The lid of a salad spinner carries its whole drive, lets tap water in and lets it be poured off. From the bowl's rim and axis: the bowl's bore is 112.9 mm in radius, its flange 120.1 mm. On the axis runs a pinion with a 13.7 mm shaft, its gear's underside at 6.5 mm; a plate's hub turns below −2.5 mm. The plate's rim lies at −7.5 mm and can rock up 3.5 mm. A crank disc of 52 mm radius turns 36.25 mm in front, on a 9.8 mm spindle with its shoulder at 20.5 mm. A 12 mm washer, screwed to the spindle's lower end at 2.5 mm, keeps it in. A ring under its edge, radii 49.9 to 51.8 mm, hangs at 6.3 mm and bears 100 N. Two opposed clips, 34 mm wide, rock 19° on 3.6 mm axles, 116 mm out and 7 mm up; their pads reach 39.5 mm inboard. Each grips its axle with a knuckle 14 mm wide, and a leg stops it, when shut, against an edge 120.6 mm out. Each has a sprung nose 15 mm inboard and 7.5 mm below its axle, on a leaf 24 mm wide, which needs an edge to click over. Lifting the full bowl puts 55 N on the clips. 200,000 yearly, washed at 55 °C.

Polypropylene suits the wet bearings, and one injection moulding, mostly 2 mm thick, holds both of them true to each other. The pinion's bore is 14 mm and 8.5 mm long, the crank's 10 mm and 17.5 mm long.

The disc sits in a sunken well. Round its floor I raise a polished track to 6 mm, 0.3 mm below the disc's ring, so a hand leaning on the crank is carried at the rim and not by the spindle. The track stands 1 mm above the rest of the floor, so water runs off it to four drains. Twelve ribs brace the floor.

The space behind the well takes a 46 mm inlet with a slotted floor, and 15 drain slots 1.8 mm wide near the edge. A skirt of 112.4 mm radius locates the lid in the bowl with 0.5 mm to spare.

Each clip has a pocket, with its axle moulded across it. Openings below the axles let the tool form them without slides. A window in the pocket's floor gives the nose its edge.

CAD program (CadQuery, mm):

```python
"""Lid."""

from math import hypot, radians, tan

import cadquery as cq

WALL = 2
PLAY = 0.15
DRAFT = 0.6
CORNER = 0.6  # radius in inside corners
RIM_R = 120.5
MODULE = 1.25
RING_TEETH = 77
PINION_TEETH = 19
OFFSET = MODULE * (RING_TEETH - PINION_TEETH) / 2
LID_H, LID_FLAT, CROWN, LID_EDGE, BLEND = 15, 12, (98, 13), 1.5, 1.5
SKIRT_R, SKIRT_H, SKIRT_LEAD = 112.4, 8.5, 1.5
COLLAR_R, COLLAR_Z, COLLAR_EDGE, WELL_R = 66, 17.5, 3, 53.4
WELL_Z = 5  # floor of the well
TRACK_R, TRACK_Z, TRACK_RAMP = 49.5, 6, 2  # polished step round the floor, which carries the disc's rim
WELL_RIBS, WELL_RIB_W, WELL_RIB_Z, GUSSET_R, GUSSET_Z = 12, 1.5, -2, 22, 10  # brace the crank's bearing, below and above the floor
WELL_DRAINS, WELL_DRAIN_D, WELL_DRAIN_R = 4, 4, 42
SHAFT_D, BEARING_BOTTOM, PINION_Z = 14, -2, 6.5  # pinion's bearing
POST_D, BEARING_TOP = 10, 20.5  # crank's bearing
INLET_Y, INLET_R = 69, 23
INLET_Z, INLET_FLOOR_R, INLET_SLOTS, INLET_PITCH, INLET_SLOT_W = 4, 20, 7, 5, 3
DRAINS, DRAIN_PITCH, DRAIN_W = 15, 4, 1.8
DRAIN_Y, DRAIN_FROM, DRAIN_TO = 62, 35, 109.5  # the slots run from an arc about DRAIN_Y to one about the lid's axis
POCKET_X, POCKET_L, POCKET_W = 84, 60, 35
POCKET_Z, SILL_R = 0, 110.2  # the pocket's floor, which steps up over the bowl's rim
CHEEK_Z, CHEEK_EDGE, CHEEK_ARCH, CHEEK_END, CHEEK_BLEND = 12, 6, 15.5, 44, 10
AXLE_X, AXLE_Z, AXLE_D = 116, 7, 3.6
STOP_X, STOP_W = 120.6, 24  # square edge of the pocket's floor, which the closed clip's leg bears on
DETENT_X, DETENT_GAP, DETENT_EDGE = 103, 6.2, 0.3  # window whose edge the clip's detent clicks over
LEDGE_T, LEDGE_L = 0.9, 4.5  # the floor slopes down to that edge, which makes room for a long leaf
KNUCKLE_W = 14
LEAF_W = 24
WASHER_D = 12


def lean(height, angle=DRAFT):
    return height * tan(radians(angle))


def turned(*points, y=0):
    """A closed outline of (radius, z) points, revolved about the upright axis at y."""
    return cq.Workplane("XZ", origin=(0, y, 0)).polyline(points).close().revolve(360, (0, 0, 0), (0, 1, 0))


def cone(bottom_r, top_r, height, y, z):
    """An upright cone that stands on z."""
    return turned((0, z), (bottom_r, z), (top_r, z + height), (0, z + height), y=y)


def lid_form(t):
    """The lid as a solid, with its skin moved in by t."""
    form = (
        cq.Workplane("XZ")
        .moveTo(0, LID_H - t)
        .lineTo(LID_FLAT, LID_H - t)
        .tangentArcPoint((CROWN[0], CROWN[1] - t), relative=False)
        .tangentArcPoint((RIM_R - t, LID_EDGE - 0.4 * t), relative=False)
        .lineTo(RIM_R - t, -10 * t)
        .lineTo(0, -10 * t)
        .close()
        .revolve(360, (0, 0, 0), (0, 1, 0))
    )
    form = form.union(cq.Workplane().circle(SKIRT_R - 0.9).extrude(-2 * WALL))  # room for the pockets' floors

    # collar round the gear well
    collar = cone(COLLAR_R + 0.7 - t, COLLAR_R - t, COLLAR_Z - WELL_Z - t, -OFFSET, WELL_Z)
    collar = collar.faces(">Z").edges().fillet(COLLAR_EDGE - t)

    # cheeks beside the clips
    foot = CHEEK_END - 1.4 * t
    arch = (
        cq.Workplane("YZ", origin=(-RIM_R - 5, 0, 0))
        .moveTo(foot, 0)
        .threePointArc((0, CHEEK_ARCH - t), (-foot, 0))
        .close()
        .extrude(2 * (RIM_R + 5))
    )
    cheeks = (
        turned((CROWN[0], 0.3), (RIM_R - 0.2 - t, 0.3), (RIM_R - 0.5 - t, CHEEK_Z - t), (CROWN[0], CHEEK_Z - t))
        .faces(">Z")
        .edges(cq.selectors.RadiusNthSelector(-1))
        .fillet(CHEEK_EDGE - t)
        .intersect(arch)
    )

    # gear well, its floor sunk inside the track
    well = cone(WELL_R - 0.4 + t, WELL_R + 0.1 + t, LID_H, -OFFSET, TRACK_Z - t)
    well = well.faces("<Z").edges().fillet(CORNER + t)
    well = well.union(cone(TRACK_R - TRACK_RAMP + t / 4, TRACK_R + t / 4, TRACK_Z - WELL_Z, -OFFSET, WELL_Z - t))

    # inlet
    inlet = cone(INLET_FLOOR_R + 0.8 * t, INLET_R + 0.5 + t, LID_H - INLET_Z + 1 + t, INLET_Y, INLET_Z - t)
    inlet = inlet.faces("<Z").edges().fillet(1.5 + t)

    # clip pockets
    width, height = POCKET_W + 2 * t, LID_H + 2 * WALL
    flare = 2 * lean(height, 2)
    sill = SILL_R + t / 2
    pockets = (
        cq.Workplane(origin=(POCKET_X + POCKET_L / 2, 0, POCKET_Z - t))
        .slot2D(POCKET_L + width, width)
        .workplane(offset=height)
        .slot2D(POCKET_L + width + flare, width + flare)
        .loft()
        .mirror("YZ", union=True)
        .cut(turned((sill, -LID_H), (2 * RIM_R, -LID_H), (2 * RIM_R, WALL - t), (sill, WALL - t)))
    )
    return form.union(collar).union(cheeks).cut(well).cut(inlet).cut(pockets)


def axle_windows():
    """Openings under the clips' axles."""
    length, width = AXLE_D + 0.2, KNUCKLE_W + 2 * PLAY
    flare = 2 * lean(AXLE_Z + 1, 3)
    return (
        cq.Workplane(origin=(AXLE_X, 0, -1))
        .rect(length + flare, width + flare)
        .workplane(offset=AXLE_Z + 1)
        .rect(length, width)
        .loft()
        .mirror("YZ", union=True)
    )


outside, middle, inside = lid_form(0), lid_form(WALL / 2), lid_form(WALL)
floor, shaft, post = WELL_Z - WALL, SHAFT_D / 2, POST_D / 2

lid = outside
for y, r in ((INLET_Y, INLET_R), (-OFFSET, COLLAR_R)):  # blends round the inlet and the collar
    lid = (
        lid.edges()
        .filter(
            lambda e: e.geomType() == "BSPLINE"
            and abs(hypot(e.positionAt(0.5).x, e.positionAt(0.5).y - y) - r) < 2
        )
        .fillet(BLEND)
    )
lid = (  # cheeks
    lid.edges()
    .filter(
        lambda e: e.geomType() == "BSPLINE"
        and CROWN[0] < abs(e.positionAt(0.5).x) < SKIRT_R
        and e.Length() > POCKET_W / 2
    )
    .fillet(CHEEK_BLEND)
)
lid = lid.cut(inside)

# skirt that locates the lid in the bowl
lead_in = [(SKIRT_R - 1.8, -SKIRT_H), (SKIRT_R - 1.2, -SKIRT_H), (SKIRT_R - 0.5, SKIRT_LEAD - SKIRT_H)]
skirt = turned(*lead_in, (SKIRT_R, 0), (SKIRT_R + 0.2, LID_H), (SKIRT_R - 2.1, LID_H)).intersect(middle)
lid = (  # root of the skirt
    lid.union(skirt)
    .edges("%CIRCLE")
    .filter(lambda e: SKIRT_R + 0.05 < e.radius() < SKIRT_R + 0.2 and e.Length() > RIM_R)
    .fillet(CORNER)
)

# ribs and gussets of the well's floor
rib_z = WELL_Z - WALL / 2
rib = (
    cq.Workplane(origin=(0, -OFFSET, rib_z))
    .rect(2 * COLLAR_R, WELL_RIB_W)
    .extrude(LID_H, taper=DRAFT)
    .mirror("XY", (0, 0, rib_z), union=True)
    .intersect(
        turned(
            (post + 2, WELL_RIB_Z),
            (WELL_R - 8, WELL_RIB_Z),
            (WELL_R, WELL_Z - 0.5),
            (GUSSET_R, WELL_Z - 0.5),
            (post + 2, GUSSET_Z),
            y=-OFFSET,
        )
    )
)
ribs = rib
for k in range(1, WELL_RIBS // 2):
    ribs = ribs.union(rib.rotate((0, -OFFSET, 0), (0, -OFFSET, 1), 360 / WELL_RIBS * k))
lid = lid.union(ribs)

recess = WASHER_D / 2 + 0.6  # the ribs' hub, which locates the spindle's washer
lid = lid.union(
    turned((recess + 0.1, WELL_RIB_Z), (recess + 1.6, WELL_RIB_Z), (recess + 1.7, floor), (recess, floor), y=-OFFSET)
)

# bearing of the pinion
lid = lid.union(
    turned(
        (0, BEARING_BOTTOM),
        (shaft + 1.7, BEARING_BOTTOM),
        (shaft + WALL, floor + 1),
        (shaft + WALL, PINION_Z),
        (0, PINION_Z),
    )
)
lid = lid.cut(cone(shaft - lean(PINION_Z - BEARING_BOTTOM), shaft, PINION_Z - BEARING_BOTTOM, 0, BEARING_BOTTOM))

# bearing of the crank, and the well's drains
lid = lid.union(cone(post + 2.2, post + WALL, BEARING_TOP - WELL_Z, -OFFSET, WELL_Z))
lid = lid.cut(cone(post - lean(BEARING_TOP - floor), post, BEARING_TOP - floor, -OFFSET, floor))
lid = lid.cut(
    cq.Workplane(origin=(0, -OFFSET, WELL_Z))
    .polarArray(WELL_DRAIN_R, 180 / WELL_RIBS, 360, WELL_DRAINS)
    .circle(WELL_DRAIN_D / 2)
    .extrude(-WALL)
)

# grille in the inlet
grille = cq.Workplane(origin=(0, 0, INLET_Z))
for x in (INLET_PITCH * (k - INLET_SLOTS // 2) for k in range(INLET_SLOTS)):
    grille = grille.moveTo(x, INLET_Y).slot2D(
        2 * ((INLET_FLOOR_R - 2.5) ** 2 - x**2) ** 0.5 - 1, INLET_SLOT_W, 90
    )
lid = lid.cut(grille.extrude(-WALL))

# drain slots
drains = cq.Workplane()
for x in (DRAIN_PITCH * (k - DRAINS // 2) for k in range(DRAINS)):
    start, end = DRAIN_Y + (DRAIN_FROM**2 - x**2) ** 0.5, (DRAIN_TO**2 - x**2) ** 0.5
    drains = drains.moveTo(x, (start + end) / 2).rect(DRAIN_W, end - start)
lid = lid.cut(drains.extrude(LID_H))

r = AXLE_D / 2
for x in (AXLE_X, -AXLE_X):  # cross walls, whose round tops are the clips' axles
    lid = lid.union(
        cq.Workplane("XZ", origin=(0, (POCKET_W + WALL) / 2, 0))
        .moveTo(x - r - 0.1, WALL)
        .lineTo(x + r + 0.1, WALL)
        .lineTo(x + r, AXLE_Z)
        .threePointArc((x, AXLE_Z + r), (x - r, AXLE_Z))
        .close()
        .extrude(POCKET_W + WALL)
    )

# stops
lid = lid.union(
    cq.Workplane()
    .pushPoints([(STOP_X - WALL / 2, 0), (WALL / 2 - STOP_X, 0)])
    .rect(WALL, STOP_W)
    .extrude(WALL)
)
lid = lid.cut(axle_windows())

# windows for the detents
far, under = DETENT_X + DETENT_GAP, POCKET_Z - WALL
lid = lid.cut(
    cq.Workplane("XZ", origin=(0, LEAF_W / 2 + 1, 0))
    .polyline(
        [
            (DETENT_X - LEDGE_L, POCKET_Z),
            (DETENT_X, under + LEDGE_T),
            (DETENT_X, under),
            (far, under),
            (far, POCKET_Z),
        ]
    )
    .close()
    .extrude(LEAF_W + 2)
    .mirror("YZ", union=True)
)
lid = lid.edges("|Y").filter(lambda e: abs(abs(e.Center().x) - DETENT_X) < 0.01).fillet(DETENT_EDGE)

axles = (
    cq.Workplane("XZ", origin=(0, (KNUCKLE_W + WALL) / 2, 0))
    .pushPoints([(AXLE_X, AXLE_Z), (-AXLE_X, AXLE_Z)])
    .circle(r)
    .extrude(KNUCKLE_W + WALL)
)
result = lid.union(axles, clean=False)
```
